A belt 12 wide with a 1.5 mm back ends here under a carriage plate, pulling outward with up to 740 N; the part presses the back against a grooved clamp plate and slides 4 mm inward to tension it. From the middle of the plate's underside, x outward, the belt's toothed face is at z = -13, and the clamp plate (22.5 wide, x = 67 to 98, corners R2) has M3 threads at x = 72 and 85, y = ±8.5. The carriage plate has a guiding pocket 19.1 x 8.1, 1.5 deep, from x = 77 to 96, and M5 lock screws at x = 91.5, y = ±8.5. A fixed anchor ends at x = 75, with M4 threads at y = ±15, z = -7.5, and below z = -9.2 a passage 25.5 wide. Nothing may pass x = 100, where the part can strike a flat housing; 600 a year.

The clamp is longer than the space outside the anchor, so the part has two zones: a solid block from x = 80 to 100 and a tongue, 25 wide and 3.3 thick, that reaches under the anchor to x = 67.

The solid zone does the gripping. Its belt seat is 1.2 mm above the clamp's face, so a 1.5 mm back is squeezed by 0.3. The tongue would bend under that, so its seat is 0.4 deeper over 11 mm of the width and only keeps the last teeth in their grooves.

It is milled from 6061-T6. A boss 15 x 8 slides in the plate's pocket. The M4 tension screws have counterbores 4.3 deep, which keep their heads below the end face if it strikes. The M3 screws are cap heads in the block and countersunk in the thin tongue. Beside the belt, the clamp's recess is closed toward the end face down to z = -14.

CAD program (CadQuery, mm):

```python
"""End block. Holds one end of the belt, and slides under the plate to tension it. Drawn in the carriage's frame."""

import cadquery as cq

AXLE_Z = 39
EDGE = 0.3
CBORE = {3: 6, 5: 10}
SUNK_HEAD = {3: (6.72, 2), 5: (11.2, 3)}      # ISO 10642: across, key
BELT_PITCH = 5
BELT_BACK = 1.5
PULLEY_D = 56
BELT_Z = AXLE_Z + PULLEY_D / 2                                      # toothed side of the upper run
PLATE_L = 200
PLATE_W = 40
PLATE_Z = 80
LOCK_Y = 8.5
LOCK_X = 91.5
END_FROM, END_TO, END_H, END_STEP_H, END_STEP = 80, PLATE_L / 2, 14, 2.5, 1
END_BOSS = (88.5, 15)
BOSS_W = 8
BOSS_H = 1.2
TENSION_Y, TENSION_Z = 15, -7.5
TENSION_HOLE = 4.3
TENSION_CBORE_D = 7.5
TENSION_CBORE_H = 4.3
CLAMP_Z = BELT_Z - PLATE_Z
CLAMP_TEETH, CLAMP_TOOTH_X, BELT_SEAT_W, BELT_SQUEEZE = 6, 95, 12.6, 0.3
BELT_SEAT_Z = CLAMP_Z + BELT_BACK - BELT_SQUEEZE
SEAT_RELIEF_W, SEAT_RELIEF_H = 11, 0.4                              # room for the belt's back under the tongue
CLAMP_END = 3
CLAMP_GROOVES = [CLAMP_TOOTH_X - k * BELT_PITCH for k in range(CLAMP_TEETH)]
CLAMP_FROM, CLAMP_TO = CLAMP_GROOVES[-1] - CLAMP_END, CLAMP_GROOVES[0] + CLAMP_END
CLAMP_W = 22.5
CLAMP_R = 2
CLAMP_PLAY = 0.25
TONGUE_W, TONGUE_T, TONGUE_R = 25, 3.3, 2.2                         # the end block's jaw under the anchor, and the reliefs at its root
CLAMP_Y, CLAMP_HOLE = 8.5, 3.2                                      # M3 on both sides of the belt
CLAMP_CAP_X = 85
CLAMP_CBORE_H = 6.3
CLAMP_SUNK_X = 72
SIDES = (-1, 1)


def boss(x, length):
    """Locates a piece under the plate."""
    return (
        cq.Workplane(origin=(x, 0, 0))
        .slot2D(length, BOSS_W)
        .extrude(BOSS_H)
        .faces(">Z")
        .chamfer(EDGE)
    )


END_L, TONGUE_L = END_TO - END_FROM, END_FROM - CLAMP_FROM
RECESS_TO, RECESS_W = CLAMP_TO + CLAMP_PLAY, CLAMP_W + 2 * CLAMP_PLAY

body = (
    cq.Workplane(origin=(END_FROM + END_L / 2, 0, -END_STEP_H))
    .rect(END_L, PLATE_W)
    .extrude(-(END_H - END_STEP_H))
)
step = (
    cq.Workplane(origin=(END_FROM + (END_L - END_STEP) / 2, 0, 0))
    .rect(END_L - END_STEP, PLATE_W - 2 * END_STEP)
    .extrude(-END_STEP_H)
)
tongue = (
    cq.Workplane(origin=(0, 0, CLAMP_Z))
    .moveTo(CLAMP_FROM, -TONGUE_W / 2)
    .lineTo(END_FROM - 2 * TONGUE_R, -TONGUE_W / 2)
    .threePointArc((END_FROM - TONGUE_R, -TONGUE_W / 2 + TONGUE_R), (END_FROM, -TONGUE_W / 2))
    .lineTo(END_FROM, TONGUE_W / 2)
    .threePointArc((END_FROM - TONGUE_R, TONGUE_W / 2 - TONGUE_R), (END_FROM - 2 * TONGUE_R, TONGUE_W / 2))
    .lineTo(CLAMP_FROM, TONGUE_W / 2)
    .close()
    .extrude(TONGUE_T)
)

# recess for the clamp plate, closed toward the end face, and the belt's seat with its relief
recess = (
    cq.Workplane(origin=(RECESS_TO - END_L, 0, CLAMP_Z))
    .rect(2 * END_L, RECESS_W)
    .extrude(-END_H)
    .edges("|Z")
    .fillet(CLAMP_R + CLAMP_PLAY)
)
seat = (
    cq.Workplane(origin=(END_FROM, 0, BELT_SEAT_Z))
    .rect(2 * END_L, BELT_SEAT_W)
    .extrude(-END_H)
)
relief = (
    cq.Workplane(origin=(CLAMP_FROM, 0, BELT_SEAT_Z))
    .slot2D(2 * TONGUE_L, SEAT_RELIEF_W)
    .extrude(SEAT_RELIEF_H)
)

block = (
    body.union(step)
    .union(boss(*END_BOSS))
    .union(tongue)
    .cut(recess)
    .cut(seat)
    .cut(relief)
)

result = (
    block.copyWorkplane(cq.Workplane("XY"))
    .pushPoints([(LOCK_X, s * LOCK_Y) for s in SIDES])
    .hole(5, -CLAMP_Z)
    .copyWorkplane(cq.Workplane("XY"))
    .pushPoints([(CLAMP_CAP_X, s * CLAMP_Y) for s in SIDES])
    .cboreHole(CLAMP_HOLE, CBORE[3], CLAMP_CBORE_H, -CLAMP_Z)
    .copyWorkplane(cq.Workplane("XY", origin=(0, 0, CLAMP_Z + TONGUE_T)))
    .pushPoints([(CLAMP_SUNK_X, s * CLAMP_Y) for s in SIDES])
    .cskHole(CLAMP_HOLE, SUNK_HEAD[3][0], 90, TONGUE_T)
    .copyWorkplane(cq.Workplane("YZ", origin=(END_TO, 0, 0)))
    .pushPoints([(s * TENSION_Y, TENSION_Z) for s in SIDES])
    .cboreHole(TENSION_HOLE, TENSION_CBORE_D, TENSION_CBORE_H, END_L)
)
```
